Twelve of these join the arms of a delta robot, so we need 3,600 a year. Each carries a 16 mm ball that runs dry in a plastic cup. The cup's lip reaches 1 mm past the ball's centre and opens to 16.8 mm; the cup must tilt 45° every way.

The ball's centre stands 25 mm from a flat aluminium face, at least 17 mm wide. On the elbows a 3 mm rounding ends this face 7 mm from the bore's axis on one side. Behind that face is a 10.5 H7 bore, 6.5 mm deep with a 0.5 mm chamfer on its mouth, then M10 thread to 24.5 mm. The centre must be true within 0.02 mm, since it sets the robot's geometry.

With the drives stalled at peak torque, the cup pushes sideways on the ball with 1,650 N. The hall is dry, but cleaned with damp cloths. Fitters change studs with an ordinary spanner.

The ball has to be hard and smooth for a dry plastic cup, and must not rust. I turn the stud in one piece from quenched and tempered 420 bar, induction harden ball and neck, and grind the ball.

The neck is 8 mm, thin enough to clear the cup's lip at 45°. Where it starts to widen, 10 mm from the centre, 1,650 N gives 16.5 N m, or 330 N/mm²; the bar yields at 650.

A 15 mm hexagon, 8 mm high, takes the spanner and seats on the face. A 10.49 mm pilot, 5 mm long, places the ball and keeps side load off the thread. The M10 tail reaches 22 mm. At 30 N m it pulls about 15 kN, which holds the hexagon shut up to some 42 N m toward a corner and 48 toward a flat; the load makes 1,650 × 0.025 = 41 N m. On the elbows, though, a 3 mm rounding lets the hexagon overhang the face's near edge by 0.5 mm at a flat and 1.7 mm at a corner. Pushed toward that edge it then stays shut only to about 41 N m if a flat lies there, and to 34 if a corner does, so it can open under the load. I've therefore asked the elbow's designer to round that edge by 1 mm instead of 3. The face then reaches 9 mm from the axis and carries the whole hexagon, whose corners reach 8.7 mm, so that the 42 and 48 N m hold on the elbows too.

A relief between pilot and thread lets the thread run out.

CAD program (build123d, mm):

```python
"""Ball stud."""

import math
from build123d import *

BALL_SPAN = 110
LUG_W = 60
BALL_D, STUD_NECK, STUD_HEX, STUD_HEX_L, STUD_BLEND = 16, 8, 15, 8, 1.5
STUD_PILOT, STUD_PILOT_L, STUD_PLAY, STUD_SCREW, STUD_TAIL = 10.5, 5, 0.01, 10, 22  # the pilot places the ball and takes its side load off the thread
BALL_FLAT, PILOT_BLEND, RELIEF_BLEND, THREAD_RELIEF = 4, 0.4, 1, (1.1, 2.5)  # the relief's depth and length suit a pitch of 1.5
BALL_TOP = math.sqrt(BALL_D**2 - BALL_FLAT**2) / 2
STUD_REACH = (BALL_SPAN - LUG_W) / 2


def relieved_thread(d, shoulder, tip):
    """The (radius, z) of a tail's thread, from the relief under its shoulder down to its tip."""
    depth, length = THREAD_RELIEF
    return [(d / 2 - depth, shoulder), (d / 2 - depth, shoulder - length), (d / 2, shoulder - length - depth), (d / 2, tip + depth), (d / 2 - depth, tip)]


def stud_shank():
    """The stud's (radius, z) from its neck to the end of its tail; the ball's centre is the origin."""
    seat, pilot, pilot_end, tip = -STUD_REACH, (STUD_PILOT - STUD_PLAY) / 2, -STUD_REACH - STUD_PILOT_L, -STUD_REACH - STUD_TAIL
    return [(STUD_NECK / 2, -10), (STUD_HEX / 2 - 0.5, seat + STUD_HEX_L + 1.5), (STUD_HEX / 2 + 1.2, seat + STUD_HEX_L), (STUD_HEX / 2 + 1.2, seat),
            (pilot, seat), (pilot, pilot_end + 0.3), (pilot - 0.3, pilot_end), *relieved_thread(STUD_SCREW, pilot_end, tip), (0, tip)]


def stud_section():
    throat = (STUD_NECK / 2, -math.sqrt(BALL_D**2 - STUD_NECK**2) / 2)
    with BuildSketch(Plane.XZ) as section:
        with BuildLine():
            ThreePointArc((BALL_FLAT / 2, BALL_TOP), (BALL_D / 2, 0), throat)
            Polyline(throat, *stud_shank(), (0, BALL_TOP), (BALL_FLAT / 2, BALL_TOP))
        make_face()
        fillet(section.vertices().sort_by_distance((*throat, 0))[0], STUD_BLEND)
        fillet(section.vertices().sort_by_distance((*stud_shank()[4], 0))[0], PILOT_BLEND)
        fillet([section.vertices().sort_by_distance((*corner, 0))[0] for corner in stud_shank()[7:9]], RELIEF_BLEND)
    return section.sketch


with BuildPart() as stud:
    revolve(stud_section(), Axis.Z)
    with BuildSketch(Plane.XY.offset(-STUD_REACH)):
        Circle(STUD_HEX)
        RegularPolygon(STUD_HEX / 2, 6, major_radius=False, mode=Mode.SUBTRACT)
    extrude(amount=STUD_HEX_L + 2, mode=Mode.SUBTRACT)

result = stud.part
```
